- The outer shell of one of two uprights that carry a toy's spinning letter drum. It hides the wires and keeps a ball wheel in.
- Datum: the axle's line, and the drum's middle plane, outward along the axle.
- It closes over an inner plate at 29 to 31 mm, about 71 mm in radius. The plate has five 2.9 mm holes at radius 67.7 mm, the first at the top, for 2.6 x 8 mm screws from the drum's side.
- The wheel's skirt has radius 62 mm. Its flange, radius 63.9 mm at 38.7 to 40.2 mm, must stay behind the upright. The wheel floats 0.7 mm each way, and the gap round it must refuse a 5 mm rod.
- The leg stands on a deck 90 mm below the axle, in a round mouth of radius 48.9 mm. The plate's bosses end 2 mm above the deck. Screws pass there at 9.2 mm either side, 34.3 and 41.4 mm out.
- An amber arrow lens, about 19 x 9 mm, shows 43.5 degrees above level, on the right as seen from outside, 33 to 42 mm out.
- 67 N along the axle at the top; 200,000 a year.

The wheel must turn in the open and yet not come out, so the shell is a ring on a leg. It is ABS, 2 mm thick, part of a ball of 79.5 mm radius, and runs into the leg with a 14 mm radius. The opening has a radius of 63.3 mm. That leaves 1.3 mm round the skirt, and 0.6 mm of the wheel's flange lies behind the edge. Just above the leg the shell stands further out, and the edge there is at 64 mm: the gap grows to about 2 mm, and over some 12 degrees no flange lies behind the edge. The rest of the ring keeps the wheel in.

Five bosses inside the ring take the plate's screws, so no screw shows outside. At the deck the leg ends in forked feet, about 1.7 mm thick at their tips, which slip under the plate's bosses. The plate's own screws pass through the 2.9 mm forks and clamp them. Two ribs, 1.2 mm thick, stiffen the neck.

Everything is drawn along the axle except the lens's window, which needs a side core. At 67 N I expect little margin, so this piece needs a pull test early.

The model, in CadQuery:

```python
"""Near upright."""

from math import cos, radians, sin, sqrt, tan
import cadquery as cq

UP = cq.Vector(0, 0, 1)


def polar(radius, angle):
    return radius * cos(radians(angle)), radius * sin(radians(angle))


WALL = 2
RIB = 1.2
PLAY = 0.2
DRAFT = 1
LEAST_DRAFT = 0.6
PILOT = 2.15
CLEAR = 2.9
PILOT_DEPTH = 7
LEG_R = 48.5
DECK_SEAT = 49
AXLE_Z, HEAD_R, NECK_R, OPENING_R, RIM_R = 139, 79.5, 14, 63.3, 0.5
LEG_END = DECK_SEAT - AXLE_Z
PLATE_Z = 29
BUSH_END = 35
PLATE_TOP = PLATE_Z + WALL
RING_ANGLES = [90 + a for a in range(0, 360, 72)]
RING_SCREWS = [polar(67.7, angle) for angle in RING_ANGLES]
LEG_SCREW_X = 9.2
LEG_BOSS_TOP = 44
LEG_TIP = 36
POINTER = 43.5
LENS_OUTLINE = [(-11.5, 42, 2), (-7.5, 37, 8), (0, 32.5, 4), (7.5, 37, 8), (11.5, 42, 2)]


def outline(corners, more=0):
    """A convex anticlockwise sketch with the corners (x, y) or (x, y, radius), grown by more."""
    spots = [cq.Vector(*corner[:2]) for corner in corners]
    sides = [(b - a).normalized() for a, b in zip(spots[-1:] + spots, spots + spots[:1])]
    spots = [
        (spot + (a + b).cross(UP) * (more / (1 + a.dot(b)))).toTuple()
        for spot, a, b in zip(spots, sides, sides[1:])
    ]
    sketch = cq.Sketch().polygon([spot[:2] for spot in spots + spots[:1]])
    for corner, spot in zip(corners, spots):
        if len(corner) == 3:
            sketch.reset().vertices(cq.selectors.NearestToPointSelector(spot)).fillet(corner[2] + more)
    return sketch.reset()


def drafted(corners, root, tip, draft=DRAFT, more=0):
    """Extrudes an outline from z = tip to z = root, widening. With its tip down, the outline is symmetric about X."""
    height = abs(tip - root)
    flare = height * tan(radians(draft))
    solid = cq.Workplane("XY").placeSketch(outline(corners, more + flare)).extrude(height, taper=draft)
    if tip < root:
        solid = solid.rotate((0, 0, 0), (1, 0, 0), 180)
    return solid.translate((0, 0, root))


def block(x, y, root, tip, draft=DRAFT):
    """A rib or pocket from z = root to z = tip, x by y at its tip."""
    return drafted([(-x / 2, -y / 2), (x / 2, -y / 2), (x / 2, y / 2), (-x / 2, y / 2)], root, tip, draft)


def bulb(inset, end=LEG_END):
    """The head's ball on its round neck, so far under its skin."""
    ball, neck = HEAD_R - inset, LEG_R - inset
    corner = (-neck, -sqrt(ball**2 - neck**2), 0)
    profile = (
        cq.Sketch()
        .circle(ball)
        .push([(0, end / 2)])
        .rect(2 * neck, -end)
        .reset()
        .push([(-100, 0)])
        .rect(200, 400, mode="i")
        .reset()
        .clean()
        .vertices(cq.selectors.NearestToPointSelector(corner))
        .fillet(NECK_R + inset)
        .reset()
    )
    return cq.Workplane("XY").placeSketch(profile).revolve(360, (0, 0, 0), (0, 1, 0))


room = bulb(WALL, LEG_END - 1)
ring_boss = drafted([(65, -2.7, 2.4), (74, -2.7), (74, 2.7), (65, 2.7, 2.4)], 46, PLATE_TOP, LEAST_DRAFT)
for angle in RING_ANGLES:
    room = room.cut(ring_boss.rotate((0, 0, 0), (0, 0, 1), angle))

foot = block(10.5, WALL - 0.3, LEG_R, PLATE_TOP + PLAY, LEAST_DRAFT)
fork = block(CLEAR, 2 * WALL, PLATE_TOP, LEG_BOSS_TOP - 1, LEAST_DRAFT)
for k in (-1, 1):  # forked feet, clamped under the plate's bosses
    spot = (k * LEG_SCREW_X, LEG_END + WALL / 2, 0)
    room = room.cut(foot.translate(spot)).union(fork.translate(spot))

rib = block(RIB, 26, LEG_R, BUSH_END + 0.5, LEAST_DRAFT)
for k in (-1, 1):  # ribs that run up the neck
    room = room.cut(rib.translate((k * 35 / 2, LEG_END + 13.4, 0)))

part = bulb(0).intersect(cq.Workplane("XY", origin=(0, 0, PLATE_Z)).rect(200, 200).extrude(100))
part = part.faces("<Z").edges("not <Y").fillet(RIM_R)
part = part.cut(room)

for k in (-1, 1):  # lead-ins
    part = part.cut(
        cq.Workplane("XY")
        .polyline([
            (k * (LEG_TIP - 5), LEG_END - 5),
            (k * (LEG_TIP + 24), LEG_END + 24),
            (k * (LEG_TIP + 24), LEG_END - 5),
        ])
        .close()
        .extrude(100)
    )

opening = (
    cq.Workplane("XZ")
    .polyline([
        (0, 43),
        (OPENING_R, 43),
        (OPENING_R, 46.5),
        (OPENING_R + 0.7, 47.3),
        (OPENING_R + 2, HEAD_R),
        (0, HEAD_R),
    ])
    .close()
    .revolve(360, (0, 0, 0), (0, 1, 0))
)
part = part.cut(opening)

lens_plug = (
    drafted(LENS_OUTLINE, 60, 74, more=0.1)
    .rotate((0, 0, 0), (1, 0, 0), 90)
    .rotate((0, 0, 0), (0, 0, 1), 90 + POINTER)
)
part = part.cut(lens_plug)

depth = PILOT_DEPTH - 0.4
pilot = cq.Solid.makeCone(PILOT / 2, PILOT / 2 - depth * tan(radians(LEAST_DRAFT)), depth)
for x, y in RING_SCREWS:
    part = part.cut(cq.Workplane(obj=pilot).translate((x, y, PLATE_TOP)))

result = part
```
